The beam of a double-ended tool changer arm. Datum: beam centre; X lengthwise, Z along the shaft toward the front. The −X end repeats, turned 180°. Sizes in mm.
- Shaft clamp: Ø53 sleeve, Ø59 collar on front face Z18.5.
- Hook: tang 14.96 thick at Z0, below Y−2.2, end R62.3 about (131,−64.5); M8 at (160,−40), (122,−17); Ø8 dowels at (160,−17), (91,−40).
- Catch along Y18.5: bushes Ø25 X149.5–164.5, Ø16 X79–89; wiper Ø30 outside; Ø21 spring on X89.
- Catch stop: M8 pin at X75 from Y50, shoulder Y32, nose Ø5.
- Lock pin at (52,18.5): bushes Ø20 Z8.5–18.5, Ø10 Z−15 to −9; wiper Ø14 behind; stop Z−9.
- Lock housing: two M5 screws 34.5 apart, square to the radius.
- Rating plate 60×40×0.8, sunk in front face, at (111,11), on this end only; four Ø2 rivets, 53×33 apart.
- Spindle nose: Z−18, from 155 off the shaft.
- Loads: hook 2,100 N outward, lock 1,800 N inward.
- Coolant; under 3 kg; 200 yearly.

The beam must locate many parts and stay under 3 kg. I mill it from 7075-T6 plate and anodise it; at 340 × 100 × 37 mm it weighs about 2.5 kg.

The spindle nose sets the ends. A 1 mm step from X 142 puts their back at Z −17.5, 0.5 mm clear of the nose. The full-thickness corners sweep 151 mm, inside the nose's nearest point at 155.

Each hook slot is 15 mm wide and ends in an 80 mm radius about (131, −82), for a 160 mm side-and-face cutter on a 40 mm arbor. A 125 mm cutter can't make it: the slot is 48 mm deep, which would leave 14.5 mm from that cutter's axis to the beam's edge, and its usual 32 mm arbor alone takes 16 mm. With the 160 mm cutter the axis is 32 mm from the edge, and 55 mm collars clear it by 4.5 mm. The hook's 62.3 mm end keeps its 0.2 mm gap at the slot's floor; the gap widens to about 13 mm at the beam's edge. The cheeks beside it are 10 mm thick at the ends, and the back one gives the M8 screws 10 mm of thread.

The catch bore steps down from the end, so wiper, bushes and spring all enter from there and the bores are cut in line. The 30 mm wiper seat leaves walls of only 2.5 mm at front and back, and about 1 mm at its rim by the cut corner. The lock pin's bore ends in a step at Z −9, which stops the pin.

The part in build123d (millimetres):

```python
"""Body."""

from math import atan2, cos, degrees, radians, sin
from build123d import *

LEAD, LEAD_ANGLE = 0.4, 60  # lead-in of a pressed seat: a side, and its included angle
PITCH = {4: 0.7, 5: 0.8, 6: 1, 8: 1.25}
CORE = {4: 3.3, 5: 4.2, 6: 5, 8: 6.8}
CLEAR = {4: 4.5, 5: 5.5, 6: 6.6, 8: 9}
BODY_L, BODY_W, BODY_T, BODY_CORNER = 340, 100, 37, 15
END, EDGE, FACE = BODY_L / 2, BODY_W / 2, BODY_T / 2
STEP_X, STEP = 142, 1  # the step on the back clears the spindle's nose at Z -18
HUB_D, HUB_CHAMFER = 53, 1
SLOT_W, SLOT_FLOOR = 15, -2
SLOT_R, SLOT_X = 80, 131  # the slot runs out in the arc of a 160 mm side-and-face cutter, whose arbor clears the beam's edge
OUTER_ROW, INNER_ROW, FIRST_X, SCREW_X, DOWEL_X = -40, -17, 160, 122, 91
HOOK_SCREWS, HOOK_DOWELS = [(FIRST_X, OUTER_ROW), (SCREW_X, INNER_ROW)], [(FIRST_X, INNER_ROW), (DOWEL_X, OUTER_ROW)]
HOOK_M = 8
HOOK_HEAD_H = 5
SINK_D = 15
SINK_DEPTH = STEP + HOOK_HEAD_H
DOWEL_D = 8
DOWEL_HOLE = DOWEL_D - 0.01
SPARE_X, SPARE_Y, SPARE_M, SPARE_DEPTH = 78, 37, 5, 6  # empty tapped holes
SPARE_FRONT, SPARE_BACK = [(SPARE_X, SPARE_Y), (SPARE_X, -SPARE_Y)], [(SPARE_X, SPARE_Y)]
PIN_X, ROD_Y = 52, 18.5
STEM_D = 8
BARREL_D = 18
BARREL_SEAT = -9
BARREL_BORE = 19
SHANK_D = 22
TAIL_D = 14
CHAMBER_D, CHAMBER_X, TAIL_BORE = 23, 89, 14.5
TAIL_PILOT_D, REAM_ROOM = 15.6, 0.5  # drilled on under the reamed seat of the tail's bush
STOP_X, STOP_M = 75, 8
STOP_D = 5
STOP_SEAT = 18
STOP_TAP = 14
CATCH_BUSH, TAIL_BUSH, BARREL_BUSH, STEM_BUSH = (25, SHANK_D, 15), (16, TAIL_D, 10), (20, BARREL_D, 10), (10, STEM_D, 6)
ROD_WIPER_D, ROD_WIPER_SEAT, PIN_WIPER_D, PIN_WIPER_SEAT = 30, 5.5, 14, 3.5
BUSH_DEPTH, TAIL_BUSH_DEPTH = ROD_WIPER_SEAT + CATCH_BUSH[2], END - CHAMBER_X + TAIL_BUSH[2]
CAP_M = 5
CAP_PCD = 34.5
CAP_THREAD = 13
CAP_ANGLE = degrees(atan2(ROD_Y, PIN_X)) + 90
PLATE_AT = (111, 11)
PLATE_L = 60
PLATE_W = 40
RECESS_GAP, RECESS_R = 1, 3.5
RIVET_D = 2
RIVET_L = 5
RIVET_PITCH = (53, 33)
ENDS = [Rot(0, 0, 0), Rot(0, 0, 180)]
OUTWARD = Rot(0, 90, 0)


def circle_of(radius, count, start=0):
    return [(radius * cos(radians(start + 360 * i / count)), radius * sin(radians(start + 360 * i / count))) for i in range(count)]


CAP_HOLES = [(PIN_X + x, ROD_Y + y) for x, y in circle_of(CAP_PCD / 2, 2, CAP_ANGLE)]
RIVETS = [(i * RIVET_PITCH[0] / 2, j * RIVET_PITCH[1] / 2) for i, j in ((1, 1), (-1, 1), (-1, -1), (1, -1))]
RIVET_HOLES = [(PLATE_AT[0] + x, PLATE_AT[1] + y) for x, y in RIVETS]


def at_ends(points, z, flip=0):
    """The same places at both ends of the arm."""
    return [end * Pos(x, y, z) * Rot(flip, 0, 0) for end in ENDS for x, y in points]


def tapped_hole(size, depth):
    Hole(size / 2, depth)
    Hole(CORE[size] / 2, depth + 3 * PITCH[size])


def press_seat(d, depth=None):
    CounterSinkHole(d / 2, d / 2 + LEAD, depth, LEAD_ANGLE)


def body_outline():
    half = [(END, -EDGE), (END, EDGE - BODY_CORNER), (END - BODY_CORNER, EDGE)]
    with BuildSketch() as outline:
        Polygon(*half, *[(-x, -y) for x, y in half], align=None)
    return outline.sketch


with BuildPart() as body:
    extrude(body_outline(), FACE, both=True)
    # Bore for the shaft clamp, 53 H8
    Hole(HUB_D / 2)
    chamfer(body.edges().filter_by(GeomType.CIRCLE), HUB_CHAMFER)
    # Stepped ends, and the rating plate's recess, which opens into one step
    with Locations(*[place for z in (FACE, -FACE) for place in at_ends([((STEP_X + END) / 2, 0)], z)]):
        Box(END - STEP_X, BODY_W, 2 * STEP, mode=Mode.SUBTRACT)
    with BuildSketch(Plane.XY.offset(FACE)):
        with Locations((PLATE_AT[0] + RECESS_R, PLATE_AT[1])):
            RectangleRounded(PLATE_L + 2 * (RECESS_GAP + RECESS_R), PLATE_W + 2 * RECESS_GAP, RECESS_R)
    extrude(amount=-STEP, mode=Mode.SUBTRACT)
    with Locations(*[(x, y, FACE - STEP) for x, y in RIVET_HOLES]):
        Hole(RIVET_D / 2, RIVET_L)
    # Slots for the hooks, with their screws and dowels
    with BuildSketch():
        with Locations(*at_ends([(SLOT_X + SLOT_R, SLOT_FLOOR - SLOT_R)], 0)):
            SlotCenterToCenter(2 * SLOT_R, 2 * SLOT_R)
    extrude(amount=SLOT_W / 2, both=True, mode=Mode.SUBTRACT)
    with Locations(*at_ends(HOOK_SCREWS, FACE)):
        Hole(HOOK_M / 2)
        CounterBoreHole(CLEAR[HOOK_M] / 2, SINK_D / 2, SINK_DEPTH, FACE)
    with Locations(*at_ends(HOOK_DOWELS[:1], FACE - STEP), *at_ends(HOOK_DOWELS[1:], FACE)):
        press_seat(DOWEL_HOLE)
    # Lock pin bores, seats for their bushes and wipers, and housing screws
    with Locations(*at_ends([(PIN_X, ROD_Y)], FACE)):
        Hole(BARREL_BORE / 2, FACE - BARREL_SEAT)
        press_seat(BARREL_BUSH[0], BARREL_BUSH[2])
    with Locations(*at_ends([(PIN_X, ROD_Y)], -FACE, 180)):
        press_seat(PIN_WIPER_D, PIN_WIPER_SEAT)
        with Locations((0, 0, -PIN_WIPER_SEAT)):
            press_seat(STEM_BUSH[0], STEM_BUSH[2])
    with Locations(*at_ends(CAP_HOLES, FACE)):
        tapped_hole(CAP_M, CAP_THREAD)
    with Locations(*at_ends(SPARE_FRONT, FACE), *at_ends(SPARE_BACK, -FACE, 180)):
        tapped_hole(SPARE_M, SPARE_DEPTH)
    # Catch bores: wiper seat, bush seat, spring chamber and the tail's bush seat
    with Locations(*[end * Pos(END, ROD_Y) * OUTWARD for end in ENDS]):
        Hole(TAIL_BORE / 2, END - PIN_X)
        Hole(TAIL_PILOT_D / 2, TAIL_BUSH_DEPTH + REAM_ROOM)
        Hole(CHAMBER_D / 2, END - CHAMBER_X)
        press_seat(ROD_WIPER_D, ROD_WIPER_SEAT)
        for (outside, _, length), depth in ((CATCH_BUSH, BUSH_DEPTH), (TAIL_BUSH, TAIL_BUSH_DEPTH)):
            with Locations((0, 0, length - depth)):
                press_seat(outside, length)
    with Locations(*at_ends([(STOP_X, EDGE)], 0, -90)):
        Hole(STOP_M / 2, STOP_TAP)
        CounterBoreHole(STOP_D / 2, CORE[STOP_M] / 2, STOP_SEAT, EDGE - ROD_Y)

result = body.part
```
